Four push buttons on the robot's rear connector panel release the arm's brakes. Pressed by accident, one can let an arm fall. Design the piece that keeps elbows, cables and tools off them but lets a finger in.

Taking the keypad's centre as datum, the buttons are 12 mm across, stand 1 mm proud of the panel and lie in a vertical row at −30, −10, 10 and 30 mm. The panel is 6 mm thick. It has 3.4 mm holes at ±46 mm in the same row, and the keypad behind has M3 threads there, 10 mm deep. Sideways there are 25 mm to a screw head on one side and 28 mm to a socket on the other; up and down, 85 mm are free. The panel is hosed down in salty air. Yearly need: 600.

A flat frame round the row is enough if bars also part the buttons: what matters is that the buttons lie below its face. At 6 mm thick it stands 5 mm above them.

It is laser-cut from 6 mm aluminium 5052, 30 × 106 mm with 6 mm corners, and painted on all sides against the salt water. Zinc-plated S235 steel wouldn't last: such air eats 4 to 8 µm of zinc a year, and plating is about 8 to 12 µm thick, so rust starts after one to three years. The aluminium needs its paint: the panel behind it is zinc-plated steel, and once that zinc is gone, bare aluminium would corrode against the wet steel. Each button has its own 17 mm hole. It leaves 2.5 mm all round, so a fingertip can press the button but a flat object lies across the frame. Between the holes stand bars, 3 mm wide at the narrowest. Without them, in one slot of 17 × 78 mm, a cable under 17 mm thick that lies along the row could be pushed in onto the buttons, and a tool as thin and less than 78 mm long would drop in and could press all four. The bars hold such things off. End first, a thing that thin can still reach a button, as a finger does, but only one.

Two 3.4 mm holes at ±46 mm take M3 screws through guard and panel into the keypad, so the same screws hold both. A 20 mm screw leaves 8 mm in the thread. About 6 mm of aluminium remain between each of them and the nearest button's hole.

The model, in CadQuery:

```python
"""Button guard, of aluminium 5052, painted on all sides. The origin is the centre of the connector panel's outer face, with +Z away from the panel; the keypad's centre is at (-100, 5)."""

import cadquery as cq


def grid(xs, ys, centre=(0, 0)):
    return [(centre[0] + x, centre[1] + y) for x in xs for y in ys]


def both(size):
    return (-size, size)


CLEAR = {3: 3.4, 4: 4.5, 5: 5.5, 6: 6.6, 8: 9, 10: 11, 12: 13.5, 16: 17.5, 20: 22, 24: 26}
KEYPAD_AT, GUARD = (-100, 5), (30, 106, 6)
BUTTON_SCREWS = grid((0,), both(46), KEYPAD_AT)


def button_guard_blank():
    return (
        cq.Workplane("XY")
        .box(*GUARD, centered=(True, True, False))
        .edges("|Z")
        .fillet(6)
        .translate((*KEYPAD_AT, 0))
        .faces(">Z")
        .workplane(origin=(0, 0, 0))
        .pushPoints(grid((0,), (-30, -10, 10, 30), KEYPAD_AT))
        .hole(17)  # a hole round each button; the bars between them keep cables and tools off
    )


result = (
    button_guard_blank()
    .faces(">Z")
    .workplane(origin=(0, 0, 0))
    .pushPoints(BUTTON_SCREWS)
    .hole(CLEAR[3])
)
```
